Inside the hollow beam of a turning yoke, the leads from a slip ring meet the yoke's harness. This part carries the fixed halves of the eight connectors.

Datum: the centre of a round boss in the beam. On it stand four M4 spacers, 20 mm high, on a 170 mm circle at 60°, 120°, 240° and 300°. They clear the screw heads on the boss. An earth screw at 90°, 85 mm out, must stay within reach. The part goes in through a 200 mm round opening above. The slip ring, with a 98 mm flange, must pass up through the middle with the part in place.

Each connector is 26 mm wide and 25 mm long with its foot, and is held by two M3 screws 18 mm apart. Plugs go in from the outside towards the centre, by hand, with up to 50 N. Twenty a year.

Two circles settle most of the outline. An outside of 198 mm just passes the 200 mm opening, and a bore of 110 mm lets the 98 mm slip ring through.

Four connectors fit on each side in a row at 30 mm pitch, which leaves 4 mm between them. Their mouths face outwards, 80 mm from the centre. The outermost corners then lie at 98.8 mm radius and the inner ends at 55 mm, so the rows fill the ring exactly. A 40 mm gap at 90° leaves the earth screw open from above and turns the ring into a C.

I laser-cut it from 3 mm aluminium sheet. That thickness gives the M3 screws six turns of thread, so no loose nuts can drop into the beam. The sixteen threads are tapped in a jig. Four 4.5 mm holes take the M4 screws that pass through the spacers.

The model, in build123d:

```python
"""Junction plate. z = 0 on its underside, which lies on the spacers, 20 above the boss."""

import math
from typing import NamedTuple
from build123d import *

THREAD_PITCH = {3: 0.5, 4: 0.7, 5: 0.8, 6: 1, 8: 1.25, 10: 1.5, 12: 1.75, 16: 2}
CLEARANCE = {3: 3.4, 4: 4.5, 5: 5.5, 6: 6.6, 8: 9, 10: 11, 12: 13.5}
COUNTERBORE = {3: 6.5, 4: 8, 5: 10, 6: 11, 8: 15, 10: 18, 12: 20}
IN_FACE = (Align.CENTER, Align.CENTER, Align.MAX)


class Holes(NamedTuple):
    """Equal holes in one face, whose z points out of the metal."""
    face: Plane
    spots: list
    d: float
    depth: float
    kind: str = "drilled"  # or tapped, reamed
    through: bool = True
    pitch: float = 0
    head: float = 0  # width of a counterbore or countersink
    sunk: float = 0  # depth of a counterbore
    lead: float = 0  # chamfer of a counterbore's mouth


def tapped(face, spots, m, depth, through=False, pitch=0, lead=0):
    return Holes(face, spots, m, depth, "tapped", through, pitch or THREAD_PITCH[m], m + 2 * lead if lead else 0)


def passing(face, spots, m, depth, sunk=0, lead=0):
    return Holes(face, spots, CLEARANCE[m], depth, head=COUNTERBORE[m] if sunk else 0, sunk=sunk, lead=lead)


def polar(r, angle):
    return r * math.cos(math.radians(angle)), r * math.sin(math.radians(angle))


def grid(across, along, x=0, y=0):
    return [(x + i * across / 2, y + j * along / 2) for i, j in ((-1, -1), (1, -1), (1, 1), (-1, 1))]


def above(z):
    return Plane.XY.offset(z)


def pilot_depth(holes):
    """How deep the drill goes at full width: three pitches past a blind thread."""
    return holes.depth + (0 if holes.through else 3 * holes.pitch)


def pilot_width(holes):
    return round((holes.d - {"tapped": holes.pitch, "reamed": 0.2, "drilled": 0}[holes.kind]) * 20 + 0.01) / 20


def drill_point(d, angle=118):
    return d / 2 / math.tan(math.radians(angle / 2))


def drill(*patterns):
    """Cuts hole patterns in the part that is being built."""
    for holes in patterns:
        with Locations(holes.face), Locations(*holes.spots):
            Cylinder(holes.d / 2, holes.depth, align=IN_FACE, mode=Mode.SUBTRACT)
            if pilot_depth(holes) > holes.depth:
                Cylinder(pilot_width(holes) / 2, pilot_depth(holes), align=IN_FACE, mode=Mode.SUBTRACT)
            if not holes.through:
                with Locations((0, 0, -pilot_depth(holes))):
                    Cone(0, pilot_width(holes) / 2, drill_point(pilot_width(holes)), align=IN_FACE, mode=Mode.SUBTRACT)
            if holes.sunk:
                Cylinder(holes.head / 2, holes.sunk, align=IN_FACE, mode=Mode.SUBTRACT)
            elif holes.head:
                Cone(holes.d / 2, holes.head / 2, (holes.head - holes.d) / 2, align=IN_FACE, mode=Mode.SUBTRACT)
            if holes.lead:
                Cone(holes.head / 2, holes.head / 2 + holes.lead, holes.lead, align=IN_FACE, mode=Mode.SUBTRACT)


HEADER_L = 16
HEADER_FOOT = 9
HEADER_SCREWS = [(-HEADER_L - HEADER_FOOT / 2, y) for y in (-9, 9)]
SHEET = 3
JUNCTION_D = 198
JUNCTION_BORE = 110
JUNCTION_GAP = 40
JUNCTION_BOLTS = grid(*polar(170, 60))
JUNCTION_X, POWER_PLACES, SIGNAL_PLACES = 80, [(1, -15), (-1, 15), (-1, 45), (-1, -15)], [(1, 45), (1, -45), (1, 15), (-1, -45)]  # side and y of the headers
POWER_FACES, SIGNAL_FACES = ([Plane((side * JUNCTION_X, y, SHEET), (side, 0, 0), (0, 0, 1)) for side, y in places] for places in (POWER_PLACES, SIGNAL_PLACES))
JUNCTION_HOLES = [passing(above(SHEET), JUNCTION_BOLTS, 4, SHEET), *[tapped(face, HEADER_SCREWS, 3, SHEET, True) for face in POWER_FACES + SIGNAL_FACES]]

with BuildPart() as plate:
    with BuildSketch() as outline:
        Circle(JUNCTION_D / 2)
        Circle(JUNCTION_BORE / 2, mode=Mode.SUBTRACT)
        Rectangle(JUNCTION_GAP, JUNCTION_D, align=(Align.CENTER, Align.MIN), mode=Mode.SUBTRACT)
        fillet(outline.vertices().filter_by(lambda corner: corner.Y > JUNCTION_GAP), 4)
    extrude(amount=SHEET)
    drill(*JUNCTION_HOLES)

result = plate.part
```
